A video encoder that gives off 10 W sits in an open tray on a robot's deck. The tray has a floor and two end walls; this part closes the rest and must lift off for service.

Datum: centre of the tray, on the deck.
- Tray: end walls 192 mm apart over their outer faces and 104 mm deep from front to back. Their tops are turned inward at 96.5 mm height.
- M4 nuts in those tops at ±84 mm along and ±30 mm across.
- A monitor socket with a 12 mm thread goes in the front, 36 mm along and 74 mm up.
- Heat must leave without a fan, on the side away from the viewer.
- Indoor air up to 40 °C; 50 a year.

With the ends closed already, a plain U is enough: top, front and back from one sheet with two equal bends. It needs no corner joints.

The hood is 192 mm long, flush with the tray's end walls, and 110 mm deep outside. With 1.5 mm sheet that leaves 107 mm inside, so it drops over the 104 mm tray with 1.5 mm to spare at front and back. The top rests on the tray's turned-in edges, and the lower edges end 1 mm above the deck, so they don't scratch it.

Four 5.2 mm holes give the M4 screws play against the tray's nuts. A 12.3 mm hole takes the socket.

Twelve upright slots in the back, each 50 × 4 mm, open about 2,400 mm². Being tall, they let cool air in low and warm air out high. 5052-H32 bends cleanly and spreads the heat; powder coat finishes it.

The part in CadQuery (millimetres):

```python
"""Video box hood.

The origin is the tray's centre, on the deck; x runs to the back, y up, and z along the tray, to the right as seen from the front.
"""

import cadquery as cq

VENT_L, VENT_W, VENT_PITCH, VENT_ROWS = 60, 5, 12, 6  # the hood's slots are 10 shorter, 1 narrower and twice as many
BOX_L = 192
BOX_W = 110
BOX_H = 98
BOX_T = 1.5


def block(width, top, radius):
    """A block as long as the hood, from its lower edge to top, with rounded upper edges."""
    return (
        cq.Workplane("XY", origin=(0, 1, 0))
        .box(width, top - 1, BOX_L, centered=(True, False, True))
        .edges("|Z and >Y")
        .fillet(radius)
    )


TRAY_HALF = BOX_L / 2
HOOD_SCREWS = (BOX_W - 50, 2 * (TRAY_HALF - 12))  # between the screws, across the hood and along it
GLAND_HOLE = 12.3
BOX_SOCKET = (36, 74)  # along the hood's front, and up it

hood = block(BOX_W, BOX_H, 2 * BOX_T).cut(block(BOX_W - 2 * BOX_T, BOX_H - BOX_T, BOX_T))
hood = (
    hood.copyWorkplane(cq.Workplane("XZ", origin=(0, BOX_H, 0)))
    .rarray(*HOOD_SCREWS, 2, 2)
    .circle(2.6)
    .cutBlind(2 * BOX_T)
)
hood = (
    hood.copyWorkplane(cq.Workplane("YZ", origin=(-BOX_W / 2, BOX_SOCKET[1], BOX_SOCKET[0])))
    .circle(GLAND_HOLE / 2)
    .cutBlind(2 * BOX_T)
)
hood = (  # vents behind
    hood.copyWorkplane(cq.Workplane("YZ", origin=(BOX_W / 2, BOX_H / 2, 0)))
    .rarray(1, VENT_PITCH, 1, 2 * VENT_ROWS)
    .slot2D(VENT_L - 10, VENT_W - 1)
    .cutBlind(-BOX_T)
)

result = hood
```
